For a drone with detachable outer wings, design the pin that aligns and locks the rear of each one.

- Datum: the open end of the centre wing's rear tube, with distances positive outboard.
- The tube's bore is 12.875 mm. The pin slides in and out of it at every rigging.
- A 4.5 mm cross-hole through the tube, 111 mm inboard of its end, passes an M4 screw from below. That screw must hold the wing on.
- Outboard, the pin stays fixed in two wing ribs, at 3 to 9 mm and at 149 to 152 mm.
- Load: wing twist in a gust puts up to 60 N, up or down, on the farther rib. A separate main spar takes most of the wing's bending.
- Outdoor use, rigged by gloved hands. 120 a year, left and right alike.

A standard 12.7 mm drawn bar in 6061-T6 already fits the 12.875 mm bore with 0.175 mm to spare, so the diameter needs no machining.

At the tube's mouth, 60 N on a 149 mm lever is 8.9 N m. The bar's section modulus is 201 mm³, which gives 44 MPa, far below yield.

The bar is 295 mm long: 136 mm goes into the tube, past the locking screw, and 159 mm reaches just through the second rib. Both ends are faced and chamfered 1 mm on the lathe, so the pin finds the bore easily.

One M4 thread goes right across, 25 mm from the inner end. The screw gets the full diameter of thread, and because the hole is open on both sides the pin can be fixed in its ribs either way up. It has no left or right hand, so the same pin serves either wing. The screw crosses where the bar carries only about a fifth of its greatest bending.

CAD program (build123d, mm):

```python
"""Wing joiner. z runs outboard from the pin's inner end, 136 mm inside the tube's mouth, and y up or down.

JOINER_X and LOCK_X are measured from the aircraft's centre line, from which the tube's open end is 641 mm away.
"""

from build123d import *

JOINER_D = 12.7
JOINER_X = (505, 800)
LOCK_X = 530


def toward(way, x=0, y=0, z=0):
    """A place whose z axis points that way."""
    return Pos(x, y, z) * {"+X": Location(Plane.YZ), "-X": Rot(0, 0, 180) * Location(Plane.YZ), "+Y": Rot(-90, 0, 0), "-Y": Rot(90, 0, 0), "+Z": Pos(), "-Z": Rot(0, 180, 0)}[way]


with BuildPart() as joiner:
    Cylinder(JOINER_D / 2, JOINER_X[1] - JOINER_X[0], align=(Align.CENTER, Align.CENTER, Align.MIN))
    chamfer(joiner.edges().filter_by(GeomType.CIRCLE), 1)
    with Locations(toward("+Y", 0, JOINER_D / 2, LOCK_X - JOINER_X[0])):
        Hole(4 / 2)

result = joiner.part
```
